Two screws tension a conveyor belt by pushing the tail pulley's slides outward. Design the screw; 600 a year. Distances along its axis count from the joint between bed and tail, positive toward the tail.

- It runs in a fixed 5/8-11 UNC nut that reaches from 3 to 16 mm, with a 9.5 mm lock nut beside it.
- It pushes a block on the slide, 12.7 mm thick with a plain 10 mm hole. The block's near face travels from 28.5 to 155.5 mm.
- It must turn in the block and also draw it back.
- The push is 700 N.
- A steel coupling with a 22 mm hole stands from −4.8 to 0 mm. The spanner works on the bed's side of it, at every setting.
- Indoors, dry, with occasional adjustment.

The nut sets the thread, so I start from 15.9 mm C45 bar and turn a 9.8 mm tip, 18 mm long, that rotates in the block's hole. The shoulder behind it pushes: 700 N on the 52 mm² that bear round the hole is 13.5 MPa. A groove 13 mm from the shoulder takes an 8 mm retaining clip, which draws the block back with 0.3 mm of play.

At full travel the nut's far face is 152.5 mm behind the shoulder, so the thread is 158 mm long.

The body is 188 mm long and ends in a 12 mm square, 15 mm long, for a spanner. With the block fully out, the square still begins about 13 mm clear of the coupling. The ends are chamfered, so that the screw enters its nuts easily. It is zinc plated.

The part in build123d (millimetres):

```python
"""Take-up screw. Its shoulder pushes the block out, and a clip on its tip draws it back; a spanner takes the square. z counts from the shoulder."""

from build123d import *

INCH = 25.4
BLOCK_T = 0.5 * INCH
SCREW_D = 0.625 * INCH
SCREW_L = 188
SCREW_SQUARE = 12
SCREW_SQUARE_L = 15
SCREW_CHAMFER = 1.5
TIP_D = 9.8
TIP_L = 18
TIP_PLAY = 0.3
TIP_CHAMFER = 0.5
E_CLIP_GROOVE = 8
E_CLIP_GROOVE_W = 1.05
UP = (Align.CENTER, Align.CENTER, Align.MIN)
DOWN = (Align.CENTER, Align.CENTER, Align.MAX)

with BuildPart() as screw:
    Cylinder(SCREW_D / 2, SCREW_L, align=DOWN)
    chamfer(screw.edges().filter_by(GeomType.CIRCLE), SCREW_CHAMFER)
    Cylinder(TIP_D / 2, TIP_L, align=UP)
    chamfer(screw.edges().sort_by(Axis.Z)[-1], TIP_CHAMFER)
    with BuildSketch(Plane.XY.offset(BLOCK_T + TIP_PLAY)):
        Circle(TIP_D / 2)
        Circle(E_CLIP_GROOVE / 2, mode=Mode.SUBTRACT)
    extrude(amount=E_CLIP_GROOVE_W, mode=Mode.SUBTRACT)
    with BuildSketch(Plane.XY.offset(-SCREW_L)):
        Circle(SCREW_D)
        Rectangle(SCREW_SQUARE, SCREW_SQUARE, mode=Mode.SUBTRACT)
    extrude(amount=SCREW_SQUARE_L, mode=Mode.SUBTRACT)

result = screw.part
```
